The link pushes the sliding jaw of an eyelash curler up two posts, and must also fix the jaw's angle, because the jaw's own guides are loose.

Origin: under the jaw's floor, midway between the posts; x forward, z up. The jaw's floor is a strip curved to a 20 mm radius about x = -10.8 mm, and its underside is z = 0. The link is joined to it permanently, after the lever is on.

At the other end the link turns in a lever tip whose hole axis runs across the tool at x = -16.5, z = -25.9 mm. The tip is two 0.92 mm flats with a 1.2 mm gap between them, 3.04 mm wide in all, with 1.9 mm holes flared to 2.5 mm at the outer mouths. Until the lever's washers go in, the flats can be pinched together. The lever must be slipped on over the finished link.

At z = -12 mm the frame leaves 6 mm free each side of the mid-plane. Load: 42 N in compression. Make 500,000 a year, for damp rooms.

A V of 1.6 mm S355 wire needs no separate pin: its short base is the hinge in the lever's tip, with 0.3 mm of room in the hole. The base corners have a 2 mm bend radius so that the lever can be threaded round them with its flats pinched together, 1.84 mm wide; at the full 3.04 mm it would jam.

The legs stay within about 4 mm of the mid-plane where they pass the frame. Above that they spread, to reach the floor 8 mm each side of the middle. Two feet that far apart hold the jaw level and share the load. An elbow turns each leg up, so that it meets the floor nearly end-on.

Direct stress is small, 21 N on 2 mm² per leg. Bending inside the elbow governs; I estimate about 250 MPa against a yield of 355, to be tested.

The ends are cut long and resistance-welded under the floor. That upsets each into a 2.4 mm collar, with more than twice the wire's area. Nickel and chrome go on afterwards.

CAD program (FreeCAD, mm):

```python
"""Link."""

from math import sin, sqrt, tan
import FreeCAD as App
import Part
from FreeCAD import Vector

POST_FOOT = 20.5
POST_LEAN = 7
LEVER_OPEN = 20  # degrees by which the lever's tip points below its pivot
CRANK_ARM = 12.5
JAW_R, JAW_APEX, JAW_TILT = 20, 9.2, 9
JAW_CENTRE = JAW_APEX - JAW_R
EYE_OPEN = 3.7  # up the posts from their feet
CARRIER_T = 0.6
LINK_WIRE, LINK_TOP_Y = 1.6, 8
LINK_BASE_Y, LINK_BASE_R = 3, 2
COLLAR_D, COLLAR_H = 2.4, 0.7  # welding upsets each end, once the lever is threaded on
KNEE, KNEE_R = Vector(-2.5, 2.6, -12), 6
ELBOW, ELBOW_R = Vector(6, 6.1, -7.7), 2.5
POST_AXIS = App.Placement(Vector(0, 0, POST_FOOT), App.Rotation(Vector(0, 1, 0), POST_LEAN))
EYE = POST_AXIS.multVec(Vector(0, 0, EYE_OPEN))


def on_arc(y):
    """x of the jaws' middle line."""
    return JAW_CENTRE + sqrt(JAW_R**2 - y**2)


def near_side(corners):
    return [Vector(p.x, -p.y, p.z) for p in corners]


# Where the carrier stands.
OPEN = App.Placement(EYE, App.Rotation(Vector(0, 1, 0), -JAW_TILT)) * App.Placement(
    Vector(0, 0, -CARRIER_T / 2), App.Rotation()
)
# The link's hole in the lever, out to the side of the link's base.
BASE = App.Rotation(Vector(0, 1, 0), -LEVER_OPEN).multVec(Vector(-CRANK_ARM, LINK_BASE_Y, 0))
LINK_LEG = [OPEN.inverse().multVec(BASE), KNEE, ELBOW, Vector(on_arc(LINK_TOP_Y), LINK_TOP_Y, 0)]
LINK_PATH = (near_side(LINK_LEG[::-1]) + LINK_LEG, [ELBOW_R, KNEE_R, LINK_BASE_R, LINK_BASE_R, KNEE_R, ELBOW_R])


def round_wire(path, d):
    """The round part of a bent wire."""
    corners, radii = path
    edges, start = [], corners[0]
    for before, corner, after, r in zip(corners, corners[1:], corners[2:], radii):
        back, onward = (before - corner).normalize(), (after - corner).normalize()
        half = back.getAngle(onward) / 2
        bend_start = corner + back * (r / tan(half))
        bend_middle = corner + (back + onward).normalize() * (r / sin(half) - r)
        bend_end = corner + onward * (r / tan(half))
        edges.append(Part.LineSegment(start, bend_start).toShape())
        edges.append(Part.Arc(bend_start, bend_middle, bend_end).toShape())
        start = bend_end
    edges.append(Part.LineSegment(start, corners[-1]).toShape())
    profile = Part.Wire(Part.makeCircle(d / 2, corners[0], corners[1] - corners[0]))
    return Part.Wire(edges).makePipeShell([profile], True, False)


corners = LINK_PATH[0]
link = round_wire(LINK_PATH, LINK_WIRE)
for end, elbow in (corners[:2], corners[:-3:-1]):
    sections = [
        Part.Wire(Part.makeCircle(d / 2, end + (elbow - end).normalize() * down, Vector(0, 0, 1)))
        for down, d in ((0, COLLAR_D), (COLLAR_H, 0.9 * LINK_WIRE))
    ]
    link = link.fuse(Part.makeLoft(sections, True))

# the ends are flush with the top plane
result = link.cut(Part.makeBox(60, 60, 5, Vector(-30, -30, 0))).removeSplitter()
Part.show(result)
```
